The back of an oil-filled gear case has a Ø90 hand hole, through which fitters read the backlash of the gears. Please design what closes it.

A welded ring surrounds the hole, Ø122 outside, with six M6 threads on a 106 mm circle. A 0.5 mm gasket lies on the ring. The oil level is checked on the hole's axis, by a plug with an M12 × 1.5 thread 12 mm long, which seals on a 1.5 mm copper ring.

Oil stands about 40 mm over the hole's lower edge. The case is vented, so there is no other pressure. Gears splash oil inside; outside there is meal dust. The closure comes off when the gears are checked, and hands hold it then. Our tumbler takes pieces up to 300 mm long. We need 1,000 a year.

The hatch has to seal against splashed oil and carry the level plug. The load is tiny: 40 mm of oil gives about 350 Pa, or 2 N over the Ø90 hole.

A flat disc of S235 is enough, Ø122 like the ring, so the gasket is covered to its edge. It is laser-cut, and tumbled so that its edges do not cut a hand.

The thickness of 8 mm comes from the plug. It gives the M12 × 1.5 thread 8/1.5 = 5.3 turns in the plate itself, so no boss has to be welded on. It also keeps the disc stiff between screws that stand 53 mm apart.

The plug's thread sits in the exact centre. The disc can therefore go on in any of its six positions, and the oil level stays right. Six Ø6.6 holes clear the M6 screws.

The part in FreeCAD (millimetres):

```python
"""Hatch cover."""

import FreeCAD as App
import Part
from FreeCAD import Vector

PLUG_D = 12
HATCH_D = 122
HATCH_T = 8
HATCH_PCD = 106
HATCH_BOLTS = 6


def circle_of(pcd, count, start=0):
    return [
        App.Rotation(Vector(0, 0, 1), start + 360 * k / count).multVec(Vector(pcd / 2, 0, 0))
        for k in range(count)
    ]


HATCH_SCREWS = circle_of(HATCH_PCD, HATCH_BOLTS)

cover = Part.makeCylinder(HATCH_D / 2, HATCH_T)
holes = [Part.makeCylinder(PLUG_D / 2, HATCH_T + 2, Vector(0, 0, -1))]  # M12 x 1.5, for the level plug
for p in HATCH_SCREWS:
    holes.append(Part.makeCylinder(6.6 / 2, HATCH_T + 2, p - Vector(0, 0, 1)))

result = cover.cut(holes)
Part.show(result)
```
